- 500 a year are needed of a bracket that clamps a camera board into its case and ties it to the tilt servo.
- Datum: tilt axis along y; x rearward, z up.
- Board: back face x = -10.8, lower edge z = -2.5. Holes of 3.2 mm at y = -2 and 19, z = 1. Above z = 10, chips up to 1.8 mm high; the corner at y -7 to -3, z 19 to 23.5 is bare. A tall socket begins at z = 23.8.
- Case: front face x = -16, with 3.1 mm holes in line with the board's. Nuts 2.4 mm thick go on that face.
- Servo: body x ±6.1, z -5.9 to 16.9. Tab undersides at y = 2.4, tabs 2.5 mm thick, 2.2 mm holes at x = 0, z = -8.4 and 19.4.
- Swing room below the axis: 13 mm radius behind it, 16 mm ahead. Above it, nothing behind x = 6.
- Loads: 0.18 N·m from the servo, and a hand's push of 20 N toward -y on the side of the case, at z = 30; indoors.

Servo torque reaches the bracket as a couple at the tab holes: 0.18 / 0.0278 = 6.5 N each. I print it in ABS on edge, so that this force runs along the layers of the two 4 mm lugs and the tab seats face up. Bolt and tab holes are jig-drilled.

The hand's push loads the lugs more. If the tabs took all of it, the upper lug would bear 20 x 38.4 / 27.8 = 28 N along y, 6.4 mm from its root: 177 N·mm. The root is 6.25 mm high and 4 mm thick, so it bends at 177 / 16.7 = 11 MPa, along the layers, where printed ABS bears about 30 MPa. The same force acts 7.4 mm from the middle of the 2 mm platform and twists it with 204 N·mm. Just below the lug the platform is 18.6 mm wide: 3 x 204 / (18.6 x 2²) = 8 MPa of shear, against some 15 MPa between layers.

A bar 4.4 mm thick bears on the board round both bolts, and a small rest bears on the bare corner. Between them a 2 mm platform stands 2.4 mm off the board, 0.6 mm more than the tallest chip needs. It ends at z = 23.4, below the socket.

M3 x 10 bolts seat at x = -8.8 and reach x = -18.8, just through the nuts. Hexagonal pockets hold their heads, so one tool at the front tightens them. The 3.1 mm holes also locate bracket and case to each other.

The lugs leave 0.25 mm at each end of the servo, with 0.8 mm lead-ins. Pockets 1 mm deep stop the M2 tab nuts from turning. The rear lower corner swings at 11.8 mm, inside the 13 mm allowed.

The part in FreeCAD (millimetres):

```python
"""Cradle."""

import math

import FreeCAD as App
import Part
from FreeCAD import Vector

NUT_PLAY = 0.15  # on each flat, in a printed pocket
SERVO_L = 22.8
SERVO_AXIS = 5.9  # from the end where the lead leaves
SERVO_MID = SERVO_AXIS - SERVO_L / 2
TAB_PITCH = 27.8
TILT_TAB_Y = 2.4
CASE_W = 59
CASE_NEAR = -21
EYE_R = 4.8  # the case's lower edge lies this far below the tilt axis
CASE_MID = CASE_NEAR + CASE_W / 2
BOLT_PITCH = 21
BOLT_Z = 1
BOLT_FIT_D = 3.1  # in case and cradle: the bolts are their dowels too, and keep the case's own pivot in line with the servo
BOLT_YS = (CASE_MID - BOLT_PITCH / 2, CASE_MID + BOLT_PITCH / 2)
BOARD_T = 1.6
BOARD_X = -12.4
BOARD_BACK = BOARD_X + BOARD_T
CRADLE_BACK, CRADLE_T = -6.4, 2
CRADLE_BAR_W, CRADLE_SEAT_X = 9.6, -8.8
CASE_BOLT_FLATS = 5.5
CRADLE_TOP, CRADLE_SPINE_W, CRADLE_REST = 23.4, 12, 3.5
LUG_T, LUG_BACK, LUG_BOTTOM, LUG_PLAY, LUG_HOLE_D, LUG_LEAD = 4, 4.4, -11.2, 0.25, 2.4, 0.8
TAB_NUT_FLATS, NUT_POCKET_H = 4, 1  # ISO 4032 M2
TOE_FRONT, TOE_BACK, TOE_BOTTOM = -13.2, -9.4, -8.8
TAB_ZS = (-SERVO_MID - TAB_PITCH / 2, -SERVO_MID + TAB_PITCH / 2)


def across(y, points):
    """The side-view face at y, through points given as x and z."""
    pts = [Vector(x, y, z) for x, z in points]
    return Part.Face(Part.makePolygon(pts + pts[:1]))


def facing(x, points):
    """The front-view face at x, through points given as y and z."""
    pts = [Vector(x, y, z) for y, z in points]
    return Part.Face(Part.makePolygon(pts + pts[:1]))


def hexagon(u, v, inner_r, rotation=0):
    """The corners of a hexagon about (u, v), inner_r from centre to flat."""
    r = inner_r / math.cos(math.pi / 6)
    angles = [math.radians(rotation + 60 * i) for i in range(6)]
    return [(u + r * math.cos(a), v + r * math.sin(a)) for a in angles]


def corner(lug, point):
    """The lug's edge along y at the given x and z."""
    middle = Vector(point[0], TILT_TAB_Y - LUG_T / 2, point[1])
    return min(lug.Edges, key=lambda e: e.CenterOfMass.distanceToPoint(middle))


near, far = BOLT_YS[0] - CRADLE_BAR_W / 2, BOLT_YS[1] + CRADLE_BAR_W / 2
low, high = BOLT_Z - CRADLE_BAR_W / 2, BOLT_Z + CRADLE_BAR_W / 2
under, over = -SERVO_AXIS - LUG_PLAY, SERVO_L - SERVO_AXIS + LUG_PLAY

# bar and rest that bear on the board
bar = Part.makeBox(CRADLE_BACK - BOARD_BACK, far - near, CRADLE_BAR_W, Vector(BOARD_BACK, near, low))
rest = Part.makeBox(CRADLE_BACK - BOARD_BACK, CRADLE_REST, CRADLE_REST,
                    Vector(BOARD_BACK, near, CRADLE_TOP - CRADLE_REST))

# platform, clear of the board's parts
platform = facing(CRADLE_BACK, [(near, high), (far, high), (near + CRADLE_SPINE_W, CRADLE_TOP), (near, CRADLE_TOP)])
platform = platform.extrude(Vector(-CRADLE_T, 0, 0))

# lugs for the servo's tabs
lower = across(TILT_TAB_Y, [
    (TOE_FRONT, -EYE_R - 0.3), (TOE_FRONT, TOE_BOTTOM), (TOE_BACK - 1, TOE_BOTTOM), (TOE_BACK, LUG_BOTTOM),
    (LUG_BACK, LUG_BOTTOM), (LUG_BACK, under), (CRADLE_BACK, under), (CRADLE_BACK, low), (BOARD_BACK, low),
]).extrude(Vector(0, -LUG_T, 0))
upper = across(TILT_TAB_Y, [
    (CRADLE_BACK, over), (LUG_BACK - 1, over), (LUG_BACK - 1, CRADLE_TOP - 1), (CRADLE_BACK, CRADLE_TOP),
]).extrude(Vector(0, -LUG_T, 0))
lower = lower.makeFillet(0.8, [corner(lower, p) for p in ((TOE_FRONT, TOE_BOTTOM), (LUG_BACK, LUG_BOTTOM))])
upper = upper.makeFillet(0.8, [corner(upper, (LUG_BACK - 1, CRADLE_TOP - 1))])
# lead-in for the servo's body
lower = lower.makeChamfer(LUG_LEAD, [corner(lower, (LUG_BACK, under))])
upper = upper.makeChamfer(LUG_LEAD, [corner(upper, (LUG_BACK - 1, over))])

cradle = bar.multiFuse([rest, platform, lower, upper]).removeSplitter()

for z in TAB_ZS:
    cradle = cradle.cut(Part.makeCylinder(LUG_HOLE_D / 2, LUG_T + 2, Vector(0, TILT_TAB_Y + 1, z), Vector(0, -1, 0)))

# pockets that hold the tab nuts
nut_r = TAB_NUT_FLATS / 2 + NUT_PLAY
slot = Part.makeBox(2 * nut_r, NUT_POCKET_H, TAB_PITCH, Vector(-nut_r, TILT_TAB_Y - LUG_T, TAB_ZS[0]))
nuts = [across(TILT_TAB_Y - LUG_T, hexagon(0, z, nut_r, 90)).extrude(Vector(0, NUT_POCKET_H, 0)) for z in TAB_ZS]
cradle = cradle.cut(slot.multiFuse(nuts).removeSplitter())

for y in BOLT_YS:
    # pockets hold the bolts' heads, so the nuts are worked from the front alone
    head = facing(CRADLE_SEAT_X, hexagon(y, BOLT_Z, CASE_BOLT_FLATS / 2 + NUT_PLAY))
    cradle = cradle.cut(head.extrude(Vector(CRADLE_BACK - CRADLE_SEAT_X, 0, 0)))
    cradle = cradle.cut(Part.makeCylinder(BOLT_FIT_D / 2, CRADLE_BACK - BOARD_BACK + 2,
                                          Vector(BOARD_BACK - 1, y, BOLT_Z), Vector(1, 0, 0)))

result = cradle.removeSplitter()
Part.show(result)
```
